Two discs, each with its own ball bearing, form the tensioning wheel of a small track. This part sits between them and keeps the bearings in line.

- Each disc has a spigot on its inner face, 9.96 mm in diameter and 1.5 mm long, concentric with its bearing seat.
- The inner faces must stand 17 mm apart.
- Three 5 mm posts, also 17 mm long, stand on a 9 mm radius and take the screws that clamp the discs.
- A bearing spacer, 7.3 mm at its widest, passes through the middle and must not touch.
- The track pulls on the wheel with up to 110 N, shared by the two discs.
- The vehicle needs 400 a year.

Alignment is the whole job, so both spigots should sit in one straight bore. I turn a plain tube from 6061 bar and ream it right through in one pass. Both ends then share an axis without a second set-up.

The 10 mm bore gives the 9.96 mm spigots 0.04 mm of play, enough to assemble by hand. It also leaves more than 1 mm all round the spacer.

Outside, the posts come in to 6.5 mm from the axis. A diameter of 12 mm clears them by 0.5 mm and leaves a 1 mm wall. That is enough, because the posts carry the screws and the bearings carry the axle. The length is 17 mm, matched to the posts, so the end faces square the discs as the screws draw them up. The outer edges have 0.2 mm chamfers.

CAD program (FreeCAD, mm):

```python
"""Idler hub. The pilots of both discs sit in its bore, which keeps the two bearings in line"""

import FreeCAD as App
import Part
from FreeCAD import Vector

HUB_L = 17
IDLER_HUB_D = 12
IDLER_PILOT_D = 10


def turned(profile):
    """Revolves corners (radius, z) about Z."""
    points = [Vector(r, 0, z) for r, z in profile]
    face = Part.Face(Part.makePolygon(points + points[:1]))
    return face.revolve(Vector(0, 0, 0), Vector(0, 0, 1), 360)


def tube_profile(d, bore, length, edge=0.2):
    return [(bore / 2, 0), (d / 2 - edge, 0), (d / 2, edge), (d / 2, length - edge), (d / 2 - edge, length), (bore / 2, length)]


result = turned(tube_profile(IDLER_HUB_D, IDLER_PILOT_D, HUB_L))
Part.show(result)
```
